Inside a 50 ohm SMA socket, used up to 2.5 GHz, a sleeve has to hold the centre contact on the axis and insulate it from the metal body. Lengths are from the body's back face, positive towards the plug.

- Body bore: 3.6 mm from 0 to 1 mm, a square step, then 4.1 mm to the reference plane at 7.57 mm. The sleeve goes in from the front and must never stand proud of that plane.
- Contact, also put in from the front, tail first: tail 0.8 mm across up to 1 mm; a 118° cone up to a 1.27 mm shank; a barb rising from 2.7 mm to 1.4 mm across at 3.5 mm.
- From 4.82 to 7.42 mm the contact is slit into two fingers, which a plug's pin spreads to about 1.26 mm at the tip. They must move freely.
- A plug pushes the contact backwards on entry and drags it forwards on leaving.
- The tail is soldered with an iron after assembly.
- Service at -20 to +60 °C; 40,000 a year.

Heat and impedance point to the same material. PTFE withstands the heat that runs up the tail from the iron, where polyethylene would soften. With a permittivity of 2.1 it gives 60/√2.1 x ln(4.1/1.27) = 48.5 ohms along the shank; the air round the fingers brings it to about 50 there.

The sleeve is turned and drilled from rod. At 4.14 mm it is 0.04 mm tight in the bore, and a 20° lead 0.3 mm long starts it. The lead's tip is still 3.92 mm across, so the shoulder bears on the body's step. Behind it, a 3.55 mm spigot clears the 3.6 mm hole.

The hole has three steps:

- 0.85 mm, which clears the tail.
- 1.25 mm, which grips the shank by 0.02 mm and the barb by 0.15 mm. A 118° cone at its bottom takes the plug's push.
- 1.4 mm from 4.82 mm on, which leaves room for the spread fingers once the sleeve is pressed in.

A 90° countersink, 1.5 mm across, guides the contact in. The front face stops at 7.27 mm, 0.3 mm short of the plane. The press lengthens the sleeve and narrows its hole, and both gaps allow for that. PTFE hardly changes its volume: squeezed from 4.14 to 4.1 mm, the sleeve closes its 1.4 mm step by about 0.04 mm, to 1.36 mm, which leaves the fingers' 1.27 mm roots 0.09 mm of play and their spread tips 0.1 mm. A 1.3 mm step would close to 1.26 mm, pinch the roots and leave the tips no play. The sleeve also grows by about 0.12 mm, and by some 0.07 mm more at +60 °C, so its face stays about 0.11 mm behind the plane; if it started only 0.1 mm short, it would end up to 0.09 mm proud. Both gaps are still to be tested.

The model, in FreeCAD:

```python
"""Jack insulator. PTFE sleeve from the flange's back to just behind the reference plane; its shoulder seats on the step in the body."""

from math import radians, tan
import FreeCAD as App
import Part
from FreeCAD import Vector

REACH = 9.5
TAIL_D = 0.8
BACK_D = 3.6  # the bore where it leaves the flange
MOUTH_DEPTH = 1.93
BORE_D = 4.1
SLIT_L = 2.6
INSULATOR_RECESS, CONTACT_RECESS = 0.3, 0.15  # behind the reference plane, so that the outer conductors meet first; press and heat lengthen the insulator by 0.19
SHOULDER_Y = 1  # bore, insulator and contact all step down here
SLEEVE_D, SPIGOT_D = BORE_D + 0.04, BACK_D - 0.05
SLEEVE_LEAD, SLEEVE_LEAD_ANGLE = 0.3, 20
TAIL_HOLE_D, GRIP_D, FINGER_ROOM_D, SINK_D = 0.85, 1.25, 1.4, 1.5  # the insulator's hole from back to front; the press closes the finger room by 0.04
POINT_ANGLE = 118  # of the steps in that hole, which lead the tail in, and of the contact's shoulder
REFERENCE_PLANE = REACH - MOUTH_DEPTH
INSULATOR_END, CONTACT_END = REFERENCE_PLANE - INSULATOR_RECESS, REFERENCE_PLANE - CONTACT_RECESS
SLEEVE_TIP_D = SLEEVE_D - 2 * SLEEVE_LEAD * tan(radians(SLEEVE_LEAD_ANGLE))
POINT_RISE = tan(radians(90 - POINT_ANGLE / 2))
SEAT_TIP = SHOULDER_Y - TAIL_D / 2 * POINT_RISE
FINGER_ROOM_TIP = CONTACT_END - SLIT_L - FINGER_ROOM_D / 2 * POINT_RISE

# half section: up the outside, then back down the hole
profile = [
    (TAIL_HOLE_D / 2, 0),
    (SPIGOT_D / 2, 0),
    (SPIGOT_D / 2, SHOULDER_Y),
    (SLEEVE_TIP_D / 2, SHOULDER_Y),
    (SLEEVE_D / 2, SHOULDER_Y + SLEEVE_LEAD),
    (SLEEVE_D / 2, INSULATOR_END),
    (SINK_D / 2, INSULATOR_END),
    (FINGER_ROOM_D / 2, INSULATOR_END - (SINK_D - FINGER_ROOM_D) / 2),  # 90 degree countersink
    (FINGER_ROOM_D / 2, FINGER_ROOM_TIP + FINGER_ROOM_D / 2 * POINT_RISE),
    (GRIP_D / 2, FINGER_ROOM_TIP + GRIP_D / 2 * POINT_RISE),
    (GRIP_D / 2, SEAT_TIP + GRIP_D / 2 * POINT_RISE),
    (TAIL_HOLE_D / 2, SEAT_TIP + TAIL_HOLE_D / 2 * POINT_RISE),
]
points = [Vector(x, y, 0) for x, y in profile]
section = Part.Face(Part.makePolygon(points + points[:1]))
insulator = section.revolve(Vector(0, 0, 0), Vector(0, 1, 0), 360)

result = insulator
Part.show(result)
```
